Datum: middle of the base's rim plane, z up. This piece guides 81 vials, closes onto the base and holds the lid.

- Vials: 12.4 mm bodies, 9 x 9 at 14.2 mm, standing at z = -49.5; the shortest is 70 mm and needs 8 mm free to grip.
- Base: 132.8 mm square outside, 129.6 mm inside, narrowing 0.5 degree a side. Its left and right walls have through eyes at ±33.3 mm, 11 x 4 mm, upper edges at z = -6.
- Lid: 133 mm square, rim at z = 5 with up to 32 N on it, inside faces 64.9 mm from the middle. Front and back have windows 9 x 2.6 mm at ±33.3 mm, centred at z = 8.8; the wall there bows 0.5 mm under about 3 N. Its back corners are filled at 45 degrees, 3.8 mm off a 130.4 mm square. It must fit one way only and pull off below 20 N.
- It comes out by hand for washing.
- -196 to 121 °C; outward mould slides only; 100,000 a year.

Polycarbonate stands both ends of the temperature range, and one injection moulding can carry the openings and both sets of catches.

The deck's top is at z = 10.5, which leaves 10 mm of the shortest vial to grip. Its octagons are 12.7 mm across flats, with a 0.5 mm lead-in. Where four meet, a core from below leaves 1.5 mm walls instead of a 7.4 mm lump that would sink.

The shoulder has 0.2 mm of play to the lid at the left and right but 0.1 mm in front and behind, where a shift would cost catch. Four detents there reach 0.35 mm behind the lid's face on 30 degree ramps; at 2.1 N each and friction of 0.3, a warm pull takes about 9 N. At -196 °C it may take twice that, 18 N, which is 2 N inside the limit. A reach of 0.5 mm would take about 13 N warm and 26 N at -196 °C, and miss the limit by 6 N. At 0.35 mm, a lid shifted by 0.1 mm is still caught by 0.25 mm. Back corners bevelled by 3.5 mm clear the lid's filled ones, and the front corners do not.

Hooks at the left and right reach 0.8 mm into the eyes and sit 0.2 mm below their upper edges, so they lie unloaded. Outward slides form barbs and detents.

The part in CadQuery (millimetres):

```python
"""Grid. Origin: the middle of the flange's underside."""

from math import cos, radians, sqrt, tan
import cadquery as cq

SIDE, CORNER = 133, 4  # cryobox footprint, for a rack bay of 135 to 140
PLACES, PITCH = 9, 14.2
DRAFT = 0.5
PLAY = 0.2  # a side, in the moulded slip fits
CATCH_X = 33.3  # hooks and detents, from the middle of a side
BASE_SIDE = 132.8
BASE_WALL = 1.6
LEDGE_DROP = 6
FLANGE_H = 5
DECK_H, DECK_CORNER, DECK_T = 5.5, 2, 5
DECK_PLAY = 0.1  # in front and behind: the lid can shift off its detents by no more than this
KEY = 3.5  # bevel of the two back corners
HOLE = 12.7  # cryovial hole, across flats at its narrowest, for bodies of 12.4 and caps to 13.5
LEAD_W, LEAD_H = 0.5, 0.6  # lead-in of the openings; the lid's is as wide
DETENT_W, DETENT_LAND, DETENT_Z = 6, 0.4, 3.8  # its middle, above the flange
DETENT_CATCH, RAMP = 0.35, 30  # each bows the lid's wall with 2.1 N, at a strain under 0.3%; 0.5 would hold too hard at -196 °C
ROOM_SIDE, REBATE_SIDE, REBATE_H = 126.5, 128.8, 3.3  # hollow under the deck
UNDER_R, JUNCTION_R = 0.75, 1  # inside corners of the hollow and of the cored junctions, against cracks in the cold
SHOULDER_R = 0.4  # root of the deck, under the lid's lead-in
HOOK_W, HOOK_T, HOOK_L, TAB_L = 10, 1.4, 9.5, 5
BARB_W, BARB_CATCH, BARB_LAND = 9, 0.8, 0.8
BARB_GAP = 0.2  # under the ledge, so that every barb clicks in and then lies unloaded
LID_WALL = 1.6
BASE_INSIDE = BASE_SIDE / 2 - BASE_WALL
LEDGE_Y = BASE_INSIDE - LEDGE_DROP * tan(radians(DRAFT))
DECK_UNDER = FLANGE_H + DECK_H - DECK_T
WEB = PITCH - HOLE
DIAMOND = PITCH * sqrt(2) - HOLE - 2 * WEB  # the cored square where four octagons meet
EDGE_Y = PLACES * PITCH / 2  # the outer junctions, which the deck's wall cuts in half
HOOK_Y = (ROOM_SIDE + HOOK_T) / 2
PAD_FACE = SIDE / 2 - LID_WALL
DECK_X, DECK_Y = PAD_FACE - PLAY, PAD_FACE - DECK_PLAY  # the deck's sides, from its middle
FRONT_AND_BACK, LEFT_AND_RIGHT = (0, 180), (90, 270)
SIDES = FRONT_AND_BACK + LEFT_AND_RIGHT


def turned(angle, x, y, z):
    """A place on the side of the box at this angle, with +y pointing outward."""
    return cq.Location((0, 0, 0), (0, 0, 1), angle) * cq.Location((x, y, z))


def pairs(x, y, z=0, sides=SIDES):
    """Two places on each side of the box, x either way from its middle, with +y pointing outward."""
    return [turned(angle, way * x, y, z) for angle in sides for way in (-1, 1)]


def row(count):
    """Centred positions, one pitch apart."""
    return [PITCH * (i - (count - 1) / 2) for i in range(count)]


def copies(part, places):
    """The part at each of the places."""
    return cq.Workplane("XY").newObject([part.val().moved(place) for place in places])


def rounded(side, corner):
    """A square with rounded corners."""
    return cq.Sketch().rect(side, side).vertices().fillet(corner)


def keyed(x, y, corner, bevel):
    """A rectangle that reaches x and y from its middle, with its two back corners bevelled and all corners rounded."""
    points = [
        (-x, -y),
        (x, -y),
        (x, y - bevel),
        (x - bevel, y),
        (bevel - x, y),
        (-x, y - bevel),
        (-x, -y),
    ]
    return cq.Sketch().polygon(points).vertices().fillet(corner)


def ridge(points, width):
    """A profile of (y, z) points, drawn out evenly to both sides along x."""
    return cq.Workplane("YZ").polyline(points).close().extrude(width / 2, both=True)


def opening():
    """One octagonal opening with its lead-in; z = 0 is the deck's underside."""
    throat = DECK_T - LEAD_H
    slant = throat * tan(radians(DRAFT))
    flat = cos(radians(22.5))  # width across flats, as a share of that across corners
    return (
        cq.Workplane("XY", origin=(0, 0, -UNDER_R))
        .polygon(8, HOLE / flat)
        .workplane(offset=UNDER_R)
        .polygon(8, HOLE / flat)
        .workplane(offset=throat)
        .polygon(8, (HOLE + 2 * slant) / flat)
        .workplane(offset=LEAD_H)
        .polygon(8, (HOLE + 2 * (slant + LEAD_W)) / flat)
        .loft(ruled=True)
        .rotate((0, 0, 0), (0, 0, 1), 22.5)
    )


def pocket(points, radius):
    """The round-cornered coring of a junction; z = 0 is the deck's underside."""
    return (
        cq.Workplane("XY", origin=(0, 0, -UNDER_R))
        .polyline(points)
        .close()
        .extrude(UNDER_R + DECK_T - WEB, taper=2 * DRAFT)
        .edges("not <Z")
        .fillet(radius)
    )


octagon = opening()
reach, cut_y = DIAMOND / sqrt(2), WEB / 2
whole = pocket([(reach, 0), (0, reach), (-reach, 0), (0, -reach)], JUNCTION_R)
half = pocket([(reach - cut_y, -cut_y), (cut_y - reach, -cut_y), (0, -reach)], UNDER_R)
top, tip = -LEDGE_DROP - BARB_GAP, LEDGE_Y + BARB_CATCH
barb = ridge([(HOOK_Y, top), (HOOK_Y, -HOOK_L), (tip, top - BARB_LAND), (tip, top)], BARB_W)
root, crest, land = DECK_Y - DECK_PLAY, PAD_FACE + DETENT_CATCH, DETENT_LAND / 2
foot = land + (crest - root) / tan(radians(RAMP))
detent = ridge([(root, -foot), (crest, -land), (crest, land), (root, foot)], DETENT_W)
deck = (
    cq.Workplane("XY", origin=(0, 0, FLANGE_H))
    .placeSketch(keyed(DECK_X, DECK_Y, DECK_CORNER, KEY))
    .extrude(DECK_H, taper=DRAFT)
)

# Flange, and the keyed deck that the lid goes over
grid = (
    cq.Workplane("XY")
    .placeSketch(rounded(SIDE, CORNER))
    .extrude(FLANGE_H, taper=DRAFT)
    .union(deck)
    .edges(
        cq.selectors.BoxSelector(
            (-PAD_FACE, -PAD_FACE, FLANGE_H - 1),
            (PAD_FACE, PAD_FACE, FLANGE_H + 1),
            boundingbox=True,
        )
    )
    .fillet(SHOULDER_R)
)

# Hollow underside
rebate = (
    cq.Workplane("XY")
    .placeSketch(rounded(REBATE_SIDE, CORNER / 2))
    .extrude(REBATE_H, taper=DRAFT)
    .faces(">Z")
    .edges()
    .fillet(UNDER_R)
)
room = (
    cq.Workplane("XY", origin=(0, 0, REBATE_H))
    .placeSketch(rounded(ROOM_SIDE, CORNER))
    .extrude(DECK_UNDER - REBATE_H)
    .faces(">Z")
    .edges()
    .fillet(UNDER_R)
)
grid = grid.cut(rebate).cut(room)

# Tabs in front and behind locate it in the base, hooks at the left and right latch it
for sides, length in ((FRONT_AND_BACK, TAB_L), (LEFT_AND_RIGHT, HOOK_L)):
    hook = (
        cq.Workplane(cq.Plane(origin=(0, 0, REBATE_H), xDir=(1, 0, 0), normal=(0, 0, -1)))
        .rect(HOOK_W, HOOK_T)
        .extrude(REBATE_H + length, taper=DRAFT)
    )
    grid = grid.union(copies(hook, pairs(CATCH_X, HOOK_Y, sides=sides)))
grid = grid.union(copies(barb, pairs(CATCH_X, 0, sides=LEFT_AND_RIGHT)))

# Detents for the lid
grid = grid.union(copies(detent, pairs(CATCH_X, 0, FLANGE_H + DETENT_Z, FRONT_AND_BACK)))

# Openings; the junctions between them are cored from below
for tool, count in ((octagon, PLACES), (whole, PLACES - 1)):
    places = [cq.Location((x, y, DECK_UNDER)) for x in row(count) for y in row(count)]
    grid = grid.cut(copies(tool, places))
edge_places = [turned(angle, x, EDGE_Y, DECK_UNDER) for angle in SIDES for x in row(PLACES - 1)]
grid = grid.cut(copies(half, edge_places))

result = grid
```
